The pull cord of a small robot's leg leaves its winding drum and enters a steel guide tube, 1.4 mm outside and 0.8 mm inside. Where the tube begins, we need a part that takes up 2 mm of slack by hand and then stays locked. It works in a fixed M3 x 0.5 threaded insert, 3 mm long, with an M3 lock nut 1.5 mm thick against the insert's face. The 0.5 mm cord runs through its middle. When the drive stalls, the tube pushes on it with 48 N toward the drum. The tube can't turn with it. Yearly need: 300 pieces.

The tube has to end in something that screws out while the cord passes through, so this is a hollow M3 screw. Its thread is 5.5 mm long: 2 mm that stay in the insert at full travel, the 2 mm of travel, and 1.5 mm for the nut.

The tube stands in a 1.5 mm socket, 4.5 mm deep, and is free to turn there. It bears on the step down to the 0.9 mm cord hole. That ring is only 0.9 mm², so a stall presses on it with 48 / 0.9 = 53 MPa. This is close to the limit of a plastic such as acetal and easy for 6061-T6 aluminium.

All features lie on one axis, so the part is turned from bar, then turned round to drill the socket. The 4.5 mm head is knurled for the fingers, and a relief before it gives the thread a place to run out. Both ends of the cord's way are countersunk.

The part in FreeCAD (millimetres):

```python
"""Barrel adjuster. Its nose stands on z = 0. The head is knurled, and the guide tube is free to turn in the socket."""

import FreeCAD as App
import Part
from FreeCAD import Vector

LEAD_IN = 0.3
WEB_BORE = 0.9
TUBE_SEAT_D = 1.5
ADJUSTER_D = 3
ADJUSTER_TRAVEL = 2
ADJUSTER_HOLD = 2
ADJUSTER_HEAD_D, ADJUSTER_HEAD, ADJUSTER_SOCKET, RELIEF_D, RELIEF_W = 4.5, 1.5, 4.5, 2.35, 1.1
NUT_H = 1.5
ADJUSTER_THREAD = ADJUSTER_HOLD + ADJUSTER_TRAVEL + NUT_H
ADJUSTER_L = ADJUSTER_THREAD + RELIEF_W + ADJUSTER_HEAD


def bore(shape, d, depth, at):
    """Cuts a blind hole with a lead-in, down from each of the places."""
    down = Vector(0, 0, -1)
    sink = d / 2 + LEAD_IN
    for place in at:
        hole = Part.makeCylinder(d / 2, depth, Vector(0, 0, 0), down)
        cone = Part.makeCone(sink, 0, sink, Vector(0, 0, 0), down)
        for tool in (hole, cone):
            shape = shape.cut(tool.transformed(place.toMatrix()))
    return shape


shank, relief, head, neck_z = ADJUSTER_D / 2, RELIEF_D / 2, ADJUSTER_HEAD_D / 2, ADJUSTER_THREAD + RELIEF_W
points = [(0, 0), (shank - LEAD_IN, 0), (shank, LEAD_IN), (shank, ADJUSTER_THREAD), (relief, ADJUSTER_THREAD), (relief, neck_z),
          (head, neck_z), (head, ADJUSTER_L), (0, ADJUSTER_L), (0, 0)]
profile = Part.Face(Part.makePolygon([Vector(x, 0, z) for x, z in points]))
adjuster = profile.revolve(Vector(0, 0, 0), Vector(0, 0, 1), 360)
adjuster = bore(adjuster, TUBE_SEAT_D, ADJUSTER_SOCKET, [App.Placement(Vector(0, 0, ADJUSTER_L), App.Rotation())])
adjuster = bore(adjuster, WEB_BORE, ADJUSTER_L, [App.Placement(Vector(0, 0, 0), App.Rotation(Vector(1, 0, 0), 180))])

result = adjuster.removeSplitter()
Part.show(result)
```
